Needed: 10,000 a year. The part joins a motor to a slider's drive housing and encloses the belt between them. x from the housing's back face, y from the screw's axis, z from the base.

- Housing: pilot 22.96 mm, 3.5 long, at y 0, z 21.7; M2.5 threads at (±14, 31), (±9.5, 9.6); 2 mm dowel at (−15, 35), standing out 2.
- Motor: 28 square, flange at x −1.5, axis y 40, z 21.7; pilot 22 × 2, four M2.5 on a 23 square. It must shift from −1 to +0.3 mm along y to tighten the belt.
- Pulleys: 17 across, x 3.9 to 13.6.
- Motor cover: 32 square inside, mouth at x 2.5, axis y 40.2, with snap latches above and below.
- Lid: at x 15.5, three M3 screws. A cable bushing behind it at y 52.3 is squeezed to 2 mm.
- Ten cores pass from motor to bushing, clear of the belt.
- Room: z 0 to 40. Torque 0.12 N m.

A shallow box with a stiff floor suits die casting: A380, 77.5 × 35 mm and 17 mm deep over the motor's pad, with draft and outer walls from 1.6 mm. Both seats are milled in one set-up, so that the motor stands parallel to the screw. Then it is painted, with the seats, bores and threads masked: the housing's pilot has only 0.04 mm of play in its bore.

A pad 31.7 mm square carries the motor and centres its cover with 0.15 mm on each side. With the floor behind it, the pad is 6 mm thick under the motor's screws. The pilot's seat and the four screw holes are slots 1.3 mm longer than wide, which gives the belt its adjustment. Grooves in the pad's top and underside have 45° flanks. These draw the latches tight, yet let them slide out under a firm pull.

A U-shaped wall, 9 mm high, makes a duct against the end of the case. The cores enter it through a window beside the motor and can't reach the belt. Its rim ends 2 mm short of the lid, where it squeezes the bushing.

CAD program (CadQuery, mm):

```python
"""Belt case."""

import math
import cadquery as cq

PITCH = {2: 0.4, 2.5: 0.45, 3: 0.5, 4: 0.7}
CLEARANCE = {2: 2.2, 2.5: 2.7, 3: 3.4, 4: 4.5}
LEAD_IN = 0.3
DOWEL_D = 2
AXIS_Z = 21.7  # the motor's height, and the screw's
MOTOR_Y = 40
BODY_W = 40
STOCK = 0.5  # on the castings' machined faces
SET_BACK = 0.2  # the drive housing is narrower than the slider by so much on each side
HOUSING_W = BODY_W - 2 * SET_BACK
PILOT_D = 23
CASE_SCREWS = [(-14, 31), (14, 31), (-9.5, 9.6), (9.5, 9.6)]
CASE_DOWEL = (-15, 35)
CASE_DOWEL_OUT = 2
CASE_W, CASE_H, CASE_L, CASE_R, CASE_DRAFT = 77.5, 35, 15.5, 1.2, 1.3
CASE_Y = CASE_W / 2 - HOUSING_W / 2
CASE_STEP = 2.5  # the motor cover's seat
CASE_WALL, CASE_FLOOR, MOTOR_FLOOR, CORE_DRAFT = 1.6, 3, 4.5, 3
PAD_W, PAD_X = 31.7, -1.5  # carries the motor and centres its cover
CATCH_X, CATCH_RUN, CATCH_D, CATCH_NECK = 2.3, 14, 12, 5  # dovetail grooves for the cover's latches
CATCH_ANGLE = 45  # their flank takes up the cover's play, and lets it go at a pull of about 50 N
TENSION = (-1, 0.3)  # the motor slides so far in its slots
DUCT_Y, DUCT_W, DUCT_L, DUCT_WALL = 9.5, 15.8, 9, 1.1  # walls the cores off from pulley and belt: beside the motor's axis, wide, high
LEAD_WINDOW, LEAD_NOTCH = (11.6, 15.2, 11.4), (7, 19.2, 15)  # into the duct, and through the pad: from, to, high
LID_THREAD = 6
LID_SCREWS = [(-15.6, AXIS_Z), (MOTOR_Y, AXIS_Z - 13.4), (MOTOR_Y, AXIS_Z + 13.4)]
HUB_D = 17
MOTOR_PILOT = (22, 2)
MOTOR_HOLES = [(a, b) for a in (-11.5, 11.5) for b in (-11.5, 11.5)]
COVER_W = 35
COVER_WALL = 1.5
COVER_Y = CASE_Y + CASE_W / 2 - COVER_W / 2
RIB_H = 1
BARB_L = 2.1
CATCH_Z = COVER_W / 2 - COVER_WALL - RIB_H - (CATCH_X - CASE_STEP + BARB_L) + 0.03  # the barbs bear on the grooves' flanks


def turned(corners):
    """The solid that corners (x, r) sweep about the x axis."""
    return cq.Workplane("XY").polyline(corners).close().revolve(360, (0, 0), (1, 0))


def drafted(y0, y1, z0, z1, radius, x, length, draft):
    """The oblong at x, drawn along the travel by length and narrowing by the draft."""
    shape = cq.Sketch().rect(y1 - y0, z1 - z0)
    if radius:
        shape = shape.vertices().fillet(radius)
    plane = cq.Plane(
        origin=(x, (y0 + y1) / 2, (z0 + z1) / 2),
        xDir=(0, 1, 0),
        normal=(math.copysign(1, length), 0, 0),
    )
    return cq.Workplane(plane).placeSketch(shape).extrude(abs(length), taper=draft)


def pin(d, length, draft):
    """A round boss or core pin, d across at x = 0, narrowing toward x = length."""
    tip = d / 2 - abs(length) * math.tan(math.radians(draft))
    return turned([(0, 0), (0, d / 2), (length, tip), (length, 0)])


def drilled_depth(d, thread):
    return thread + 2 * PITCH[d]


def tapped(d, thread):
    """A blind tapped hole that goes toward -x from x = 0, with its lead-in and the drilled end."""
    core, deep = (d - PITCH[d]) / 2, drilled_depth(d, thread)
    return turned([(0, 0), (0, d / 2 + 0.2), (-0.2, d / 2), (-thread, d / 2), (-thread, core), (-deep, core), (-deep, 0)])


def bored(d, depth, lead_in=LEAD_IN):
    """A plain hole that goes toward +x from x = 0, with its lead-in."""
    mouth = [(0, d / 2 + lead_in), (lead_in, d / 2)] if lead_in else [(0, d / 2)]
    return turned([(0, 0), *mouth, (depth, d / 2), (depth, 0)])


def duct_wall():
    """A U on the floor, which the case's end wall closes."""
    near, half, lean = MOTOR_Y + DUCT_Y, DUCT_W / 2, DUCT_L * math.tan(math.radians(CORE_DRAFT))
    inset = lean + DUCT_WALL
    wall = drafted(near, CASE_W, AXIS_Z - half, AXIS_Z + half, 2.5, MOTOR_FLOOR, DUCT_L, CORE_DRAFT)
    return wall.cut(
        drafted(near + inset, 2 * CASE_W, AXIS_Z - half + inset, AXIS_Z + half - inset, 1.2, MOTOR_FLOOR + DUCT_L, -DUCT_L, CORE_DRAFT)
    )


def belt_case_room():
    """What the die's core forms: the inside, round the duct and the bosses of the lid's screws."""
    rim, y, z = CASE_L + STOCK, CASE_W / 2 - CASE_WALL, CASE_H / 2 - CASE_WALL
    room = (
        drafted(CASE_Y - y, CASE_Y + y, AXIS_Z - z, AXIS_Z + z, 1.8, rim, MOTOR_FLOOR - rim, CORE_DRAFT)
        .faces("<X").edges().fillet(0.8)
    )
    deep = (
        drafted(CASE_Y - y, BODY_W / 2 - CASE_WALL, AXIS_Z - z, AXIS_Z + z, 1.8, rim, CASE_FLOOR - rim, CORE_DRAFT)
        .faces("<X").edges().fillet(0.8)
    )
    room = room.union(deep)
    boss = pin(6.9, rim - CASE_FLOOR, CORE_DRAFT)
    for at in LID_SCREWS:
        room = room.cut(boss.translate((CASE_FLOOR, *at)))
    return (
        room.cut(duct_wall())
        .union(pin(PILOT_D - 0.6, -CASE_FLOOR - STOCK, 4).translate((CASE_FLOOR, 0, AXIS_Z)))
        .union(
            pin(HUB_D + 2.2, PAD_X - MOTOR_FLOOR - STOCK, CORE_DRAFT)
            .translate((MOTOR_FLOOR, MOTOR_Y + sum(TENSION) / 2, AXIS_Z))
        )
    )


def belt_case_casting():
    rim, y, z, pad = CASE_L + STOCK, CASE_W / 2, CASE_H / 2, PAD_W / 2
    return (
        drafted(CASE_Y - y, CASE_Y + y, AXIS_Z - z, AXIS_Z + z, CASE_R, rim, -rim - STOCK, CASE_DRAFT)
        .cut(drafted(BODY_W / 2, 2 * CASE_W, -CASE_H, 2 * CASE_H, 0, -STOCK, CASE_STEP + STOCK, 4))
        .union(drafted(COVER_Y - pad, COVER_Y + pad, AXIS_Z - pad, AXIS_Z + pad, 1.5, CASE_STEP, PAD_X - STOCK - CASE_STEP, 2.3))
        .cut(belt_case_room())
    )


slide, middle = TENSION[1] - TENSION[0], MOTOR_Y + sum(TENSION) / 2

# the casting, machined at the rim and at the pad
case = belt_case_casting().intersect(
    cq.Workplane("XY")
    .box(CASE_L - PAD_X, 4 * CASE_W, 4 * CASE_W, centered=(False, True, True))
    .translate((PAD_X, 0, 0))
)
case = case.cut(  # faced where it lies on the drive housing
    cq.Workplane("XY").box(2, BODY_W + 2, CASE_H).translate((-1, 0, AXIS_Z))
)
case = (
    case.cut(bored(PILOT_D, CASE_FLOOR).translate((0, 0, AXIS_Z)))
    .cut(bored(DOWEL_D, CASE_DOWEL_OUT + 0.2).translate((0, *CASE_DOWEL)))  # the step keeps the dowel away from the belt
    .cut(bored(DOWEL_D - 0.2, CASE_FLOOR, 0).translate((0, *CASE_DOWEL)))
)
for y, z in CASE_SCREWS:
    case = case.cut(bored(CLEARANCE[2.5], CASE_FLOOR, 0).translate((0, y, z)))

motor_seat = cq.Workplane("YZ", origin=(PAD_X, middle, AXIS_Z))
pilot_d = MOTOR_PILOT[0] + 0.1
case = case.cut(  # the motor's NEMA 11 pilot slides here
    motor_seat.slot2D(slide + pilot_d, pilot_d).extrude(MOTOR_PILOT[1] + 0.3)
)
case = case.cut(
    cq.Workplane("YZ", origin=(PAD_X, middle, AXIS_Z))
    .pushPoints(MOTOR_HOLES)
    .slot2D(slide + CLEARANCE[2.5], CLEARANCE[2.5])
    .extrude(MOTOR_FLOOR - PAD_X)
)
for (near, far, high), depth in ((LEAD_NOTCH, CASE_STEP), (LEAD_WINDOW, MOTOR_FLOOR + 1)):  # way of the motor's and the encoder's cores
    case = case.cut(
        drafted(MOTOR_Y + near, MOTOR_Y + far, AXIS_Z - high / 2, AXIS_Z + high / 2, 1.6, PAD_X, depth - PAD_X, 0)
    )

groove = (
    cq.Workplane("YZ", origin=(CATCH_X, COVER_Y, AXIS_Z))
    .slot2D(CATCH_RUN + CATCH_D, CATCH_D)
    .workplane(offset=(CATCH_NECK - CATCH_D) / 2 * math.tan(math.radians(CATCH_ANGLE)))
    .slot2D(CATCH_RUN + CATCH_NECK, CATCH_NECK)
    .loft(ruled=True)
)
for side in (-1, 1):
    case = case.cut(groove.translate((0, 0, side * (CATCH_Z + CATCH_D / 2))))
for y, z in LID_SCREWS:
    case = case.cut(tapped(3, LID_THREAD).translate((CASE_L, y, z)))

result = case
```
